The camera of a small drone tilts between two side housings, and each housing needs a cover. One holds the tilt servo, the other the camera's lead. A single part must serve both sides.

Distances "out" are from the camera's middle plane; the others are from the tilt axis.
- Housing rim: 19.7 mm out. It is an arc of 13 mm radius about the axis, running up tangentially to a neck 14.8 mm wide, 21.95 mm above the axis. A lead notch in the top of the neck is open at the rim and has to be closed.
- Two bosses: level with the axis, 8.4 mm to each side, ending 20.9 mm out, with 1.05 mm pilot holes 6.2 mm deep.
- Servo: 12 mm wide, from 6 mm below the axis to 13 mm above it, reaching 23.25 mm out. Its fixing ear runs up to 17.3 mm above the axis, with a screw head that reaches 22.1 mm out.

The cover carries no load but knocks. It hangs on a soft mount, so keep it light. It is used outdoors in dry weather. Quantity: 100,000 a year.

With no load to carry, this is a thin ABS shell, moulded without side cores. It is symmetrical about the vertical through the tilt axis, so the same part fits left and right.

The rim follows the housing's outline and closes the lead notch. The servo sets the depth: with a 1.2 mm face, the inside lies 23.5 mm out and clears it by 0.25 mm, which puts the outside at 24.7 mm. From 22.5 mm out the edges slope inward to the face, and the top slopes down to 15 mm above the axis, still clear of the servo.

Two posts meet the housing's bosses. They are 4.5 mm across at their ends, because the servo's flanks leave no room for more, and short webs tie them to the side walls. Each has a well for a 1.4 × 6 mm tapping screw. The head sits on 1.2 mm of plastic, sunk about 1.4 mm below the face, and 4.8 mm of the screw reaches into the boss.

The model, in FreeCAD:

```python
"""Side cover."""

import math

import FreeCAD as App
import Part
from FreeCAD import Vector

THIN = 1.2  # walls, and the plastic under the screw heads
RIB_DRAFT = 0.6
TINY_CLEAR_D = 1.6
YOKE_TOP = 64.3
YOKE_T = 3.3
TILT_Z = 39
COVER_X = 19.7
COVER_OUT = 24.7
COVER_EDGE = 2.2
COVER_FACE_TOP = 15
BARREL_R, NECK_HALF = 13, 7.4
COVER_SCREW_Y, COVER_SEAT = 8.4, 20.9
YOKE_LOW = YOKE_TOP - YOKE_T


def lean(high, draft):
    return abs(high) * math.tan(math.radians(draft))


def post(x, y, root, tip, d, draft=RIB_DRAFT):
    """A drafted boss or core pin along z, d across at its tip."""
    wide = d / 2 + lean(tip - root, draft)
    low_r, high_r = (wide, d / 2) if root < tip else (d / 2, wide)
    return Part.makeCone(low_r, high_r, abs(tip - root), Vector(x, y, min(root, tip)))


def rib(x, y, root, tip, long_x, long_y, draft=RIB_DRAFT):
    """A drafted rib along z, with these sizes at its tip."""
    more = 2 * lean(tip - root, draft)
    sections = []
    for z, grow in ((root, more), (tip, 0)):
        dx, dy = (long_x + grow) / 2, (long_y + grow) / 2
        corners = [(x - dx, y - dy), (x + dx, y - dy), (x + dx, y + dy), (x - dx, y + dy), (x - dx, y - dy)]
        sections.append(Part.makePolygon([Vector(px, py, z) for px, py in corners]))
    return Part.makeLoft(sections, True, True)


def housing_outline(z, inset, high=None):
    """A side housing's outline, z out from the camera's middle plane: a round barrel with a neck that ends 0.05 under the yoke, the mount's plate above it. y runs up from the tilt axis."""
    top, r = YOKE_LOW - TILT_Z - 0.05, BARREL_R - inset
    touch = math.atan2(top, NECK_HALF) - math.acos(BARREL_R / math.hypot(NECK_HALF, top))
    high = high or top - inset
    neck = (r - high * math.sin(touch)) / math.cos(touch)
    right = Vector(r * math.cos(touch), r * math.sin(touch), z)
    left = Vector(-right.x, right.y, z)
    sides = Part.makePolygon([right, Vector(neck, high, z), Vector(-neck, high, z), left])
    barrel = Part.Arc(left, Vector(0, -r, z), right).toShape()
    return Part.Wire(sides.Edges + [barrel])


def housing_form(*levels):
    return Part.makeLoft([housing_outline(*level) for level in levels], True, True)


def cover_hollow():
    room = housing_form((COVER_X, THIN), (COVER_OUT - COVER_EDGE - 0.9, THIN + 0.1), (COVER_OUT - THIN, COVER_EDGE + 0.5, COVER_FACE_TOP - 0.6))
    for s in (-1, 1):  # screw bosses
        room = room.cut([post(s * COVER_SCREW_Y, 0, COVER_OUT, COVER_SEAT, 4.5), rib(s * (COVER_SCREW_Y + 2), 0, COVER_OUT, COVER_SEAT, 4, 4.2)])
    return room.removeSplitter()


def cover_wells():
    return [post(s * COVER_SCREW_Y, 0, COVER_OUT + 1, tip, d) for s in (-1, 1) for tip, d in ((COVER_SEAT + THIN, 2.9), (COVER_SEAT - 0.1, TINY_CLEAR_D))]


def make_side_cover():
    shoulder = COVER_OUT - COVER_EDGE
    cover = housing_form((COVER_X, 0), (shoulder, 0.1), (COVER_OUT, COVER_EDGE, COVER_FACE_TOP))
    cover = cover.cut(cover_hollow()).removeSplitter()
    rim = min(cover.Faces, key=lambda f: f.CenterOfMass.z)
    cover = cover.makeChamfer(0.25, rim.OuterWire.Edges)
    return cover.cut(cover_wells()).removeSplitter()


result = make_side_cover()
Part.show(result)
```
